Four of these hold a hopper's floor to the drafted side wall of a round iron head, 383 mm across at its top, so that the hopper stays on when the head is tipped by 90° for cleaning; that makes 600 a year. The floor's underside is level with the head's top and reaches about 5 mm beyond the wall, which leans in by 1.5° towards the top; each fixing point in the wall is an M8 thread 20 mm below that level. Someone leaning on the hopper's rim with 500 N pulls a tab with about 0.3 kN, and a vibrator shakes the joint.

With only 0.3 kN to carry, the tab is sized by its screw and its weld. It is S235 plate, 5 mm thick, as much as the floor's overhang covers. Beside the hole the stress is about 5 MPa.

It is 42 mm long and 24 mm wide at the top, where it is welded under the floor. It narrows to 18 mm at the foot, with rounded corners. At the hole it is still 21 mm wide, enough for a 13.5 mm lock washer, which the vibration calls for.

The hole is 9 mm for an M8 screw, so four welded tabs can find their threads. The top ends 0.1 mm short of the floor, which lets the tab lean with the wall. The wall is round and the tab flat, so it bears along its middle line, with 0.4 mm of air behind its top corners. The outline and hole are laser cut in one pass.

The model, in FreeCAD:

```python
"""Neck tab. Hangs from the hopper's floor and is screwed to the head's wall.

The origin is the hole's centre, on the side of the wall; x points up the wall, z away from it.
HEAD_H and TAB_Z are the heights of the floor's underside and of the hole above the head's foot.
"""

import FreeCAD as App
import Part
from FreeCAD import Vector

HEAD_H = 92
TAB_Z, TAB_W, TAB_T = 72, 24, 5

top = HEAD_H - TAB_Z - 0.1

outline = Part.makePolygon([
    Vector(top, -TAB_W / 2, 0),
    Vector(top, TAB_W / 2, 0),
    Vector(-22, TAB_W / 2 - 3, 0),
    Vector(-22, 3 - TAB_W / 2, 0),
    Vector(top, -TAB_W / 2, 0),
])
tab = Part.Face(outline).extrude(Vector(0, 0, TAB_T))

corners = [e for e in tab.Edges if e.BoundBox.ZLength > TAB_T / 2 and e.BoundBox.XMax < 0]
tab = tab.makeFillet(6, corners)

hole = Part.makeCylinder(9 / 2, TAB_T + 2, Vector(0, 0, -1))
result = tab.cut(hole)

Part.show(result)
```
